- Job: ties one end of an electronics tray to an upright end plate, inside a dry sealed housing.
- Datum: the line where the plane of the tray's underside meets the end plate's face.
- End plate: two M6 threads, 80 mm apart, 25 mm below the datum.
- Tray: a 6 mm plate that starts 6 mm from the end plate. It has two 6.6 mm holes, 80 mm apart, 25 mm out from the end plate. Its screws can be reached only from above.
- Load: tray and electronics weigh 11 kg, shared by two ends. At three times their weight that is 160 N an end.
- Ten a year.

Two faces at right angles and 160 N call for no more than a length of stock angle. I saw 120 mm from 40 × 40 × 6 mm aluminium angle and drill it. It stays bare, as the air is dry.

The upright leg has two clearance holes for the end plate's screws. The level leg is tapped M6, so that the tray is screwed down from above without nuts that nobody could hold. Six millimetres of thread is one screw diameter, enough for this load.

The screws stand 20 mm from the ends. Bending at the upright leg's holes is 160 × 25 ÷ (107 × 6² ÷ 6) = 6 MPa, so the thread sets the wall, not the load.

The part in CadQuery (millimetres):

```python
"""Tray angle, drawn upside down: the origin is the middle of the datum line, y runs out from the end plate, and z runs down from the tray's underside."""

import cadquery as cq

TRAY_ANGLE = (120, 40, 6)
THREADS = {3: (0.5, 2.5, 3.4), 4: (0.7, 3.3, 4.5), 5: (0.8, 4.2, 5.5), 6: (1, 5, 6.6), 8: (1.25, 6.8, 9), 10: (1.5, 8.5, 11), 12: (1.75, 10.2, 13.5), 16: (2, 14, 17.5), 24: (3, 21, 26)}

BRACKET_BOLTS = (-40, 40)
ANGLE_HOLES = [(x, 25) for x in BRACKET_BOLTS]

length, leg, wall = TRAY_ANGLE
angle = (
    cq.Workplane("YZ")
    .polyline([(0, 0), (leg, 0), (leg, wall), (wall, wall), (wall, leg), (0, leg)])
    .close()
    .extrude(length / 2, both=True)
    # M6 clearance holes through the upright leg
    .copyWorkplane(cq.Workplane("XZ"))
    .pushPoints(ANGLE_HOLES)
    .hole(THREADS[6][2])
    # M6 tapped holes through the flat leg, at the thread's outside diameter
    .copyWorkplane(cq.Workplane("XY", origin=(0, 0, wall)))
    .pushPoints(ANGLE_HOLES)
    .hole(6)
)

result = angle
```
